- Joins the two halves of a wardrobe's back along the middle, so that they stay flush and no light shows between them.
- Each half is 6 mm painted board; their edges stand 1 mm apart. Each half can shift sideways by up to 1 mm.
- Horizontal boards touch the front face of the back and leave two clear heights of 732 mm, one above the other.
- Behind the back there is 27 mm to the wall.
- In assembly the first half stands in place, the strip is pushed on sideways, and the second half is slid down into it from above.
- Load: clothes leaning on the back. Indoors.
- Two per wardrobe, 8,000 a year.

An H section does the whole job without a fixing: a web between the edges, and flanges in front and behind that keep both halves in line. Extruded PVC gives that section cheaply in long lengths, which are sawn to size.

The walls are an even 1 mm, so the profile cools straight, and the web just fills the gap between the halves. Each slot is 6.5 wide: a 6 mm board with its paint still slides down the full height. The flanges are 14 wide overall, so each slot is 6.5 deep and still covers the edge by 5.5 if a half shifts 1 mm.

The front flange stands proud of the back and would foul the horizontal boards. The strip is therefore cut to 731.2, which drops between them with 0.8 to spare.

The part in CadQuery (millimetres):

```python
"""Back strip."""

import cadquery as cq

HEIGHT = 1700
BOARD = 16
TOP_T = 18  # beech-faced plywood
THICK = 22  # bottom and cross rail
SIDE_TOP = HEIGHT - TOP_T
BOTTOM_Z = 60
CROSS_H = 120  # rear cross rail under the top
SHELF_Z = (BOTTOM_Z + THICK + SIDE_TOP - CROSS_H - BOARD) / 2
BACK_T = 6
STRIP_W, STRIP_SLOT, STRIP_WALL, STRIP_PLAY = 14, BACK_T + 0.5, 1, 0.8
STRIP_L = SHELF_Z - BOTTOM_Z - THICK - STRIP_PLAY

slots = (
    cq.Workplane("XY")
    .rarray(STRIP_W + STRIP_WALL, 1, 2, 1)
    .rect(STRIP_W, STRIP_SLOT)
    .extrude(STRIP_L)
)
strip = (
    cq.Workplane("XY")
    .rect(STRIP_W, STRIP_SLOT + 2 * STRIP_WALL)
    .extrude(STRIP_L)
    .cut(slots)
)

result = strip
```
